This is the cupboard door of a bathroom vanity, hinged on the left and flush with the case's front. One per cabinet, 2,000 a year.

Its opening is 270 wide, from the left wall to the neighbouring drawer fronts, and 656 high. We want even 2 mm gaps. An upright panel edge on the right, 21 behind the case's front, stops the door through 3 mm stick-on bumpers.

Hinges are bought, two of them. Each needs a 35 mm bore, 13 deep, centred 22 from the door's edge, and two 3.5 x 13 screws 48 apart, 6 further in. Their wall plates are centred 82 from the bottom and top of the opening. The pull takes two M4 screws 128 apart, and must line up with one on the next front, 50 below the opening's top. Someone may lean on the open door with 100 N. Steam and wet hands are normal.

The gaps give a door of 266 x 652. The stop gives its thickness: 21 less a 3 mm bumper leaves 18, which is a stock board. It also leaves 5 mm behind the hinge bores.

I choose MDF, routed and painted. It stays flat, has no grain to show through, and cuts cleanly round a large blind bore. The edges of both faces are rounded by 1 mm so that the paint holds in the damp.

The hinge bores are 80 from each end, so they stand 492 apart. A 100 N lean at the free edge, about 260 out, pulls each hinge sideways with 100 x 260 / 492 = 53 N. Two hinges are enough for a door of about 2.3 kg. Their screws get 2.5 mm pilots so the board doesn't split.

The pull's two 4.5 mm holes go right through, centred across the door and 48 below its top edge. Its screws come from behind, and none shows outside.

CAD program (CadQuery, mm):

```python
"""Door, upright and shut. The origin is on the hinge axis, level with the door's bottom edge, 2 above the opening's bottom; X runs right, Y to the back, Z up."""

import cadquery as cq

BOARD = 18
EASE = 1
SHORT = (3.5, 13)
PILOT, CLEAR = {SHORT: 2.5}, 4.5
SHEET = 1.5
WIDTH = 740
INSIDE = WIDTH / 2 - BOARD
BAY_X = -84
GAP, FRONT_H = 2, 216
PITCH = FRONT_H + GAP
DOOR_W = INSIDE + BAY_X - GAP
DOOR_H = 3 * PITCH - GAP
PULL_DROP = 48
PULL_HOLES = 128
CUP_D, CUP_DEEP, CUP_EDGE, CUP_PITCH, CUP_OFFSET = 35, 13, 22, 48, 6
HINGE_END = 80
PIVOT_X, PIVOT_Y = 8, 4.5  # the hinges turn the door about one mean axis, this far in from the left wall and behind the case's front
DOOR_X = GAP - PIVOT_X
DOOR_BACK = BOARD - PIVOT_Y
CUP_X = DOOR_X + CUP_EDGE


def pair(middle, spacing):
    return middle - spacing / 2, middle + spacing / 2


HINGES = (HINGE_END, DOOR_H - HINGE_END)
IN_CUP = [(CUP_X + CUP_OFFSET, z) for hinge in HINGES for z in pair(hinge, CUP_PITCH)]
IN_PULL = [(x, DOOR_H - PULL_DROP) for x in pair(DOOR_X + DOOR_W / 2, PULL_HOLES)]

back = cq.Workplane("XZ", origin=(0, DOOR_BACK, 0))

door = (
    cq.Workplane("XY", origin=(DOOR_X, -PIVOT_Y, 0))
    .box(DOOR_W, BOARD, DOOR_H, centered=False)
    .faces("<Y or >Y")
    .edges()
    .fillet(EASE)
    .copyWorkplane(back)
    .pushPoints([(CUP_X, z) for z in HINGES])
    .circle(CUP_D / 2)
    .cutBlind(CUP_DEEP)
    .copyWorkplane(back)
    .pushPoints(IN_CUP)
    .circle(PILOT[SHORT] / 2)
    .cutBlind(SHORT[1] - SHEET)
    .copyWorkplane(back)
    .pushPoints(IN_PULL)
    .circle(CLEAR / 2)
    .cutBlind(BOARD)
)

result = door
```
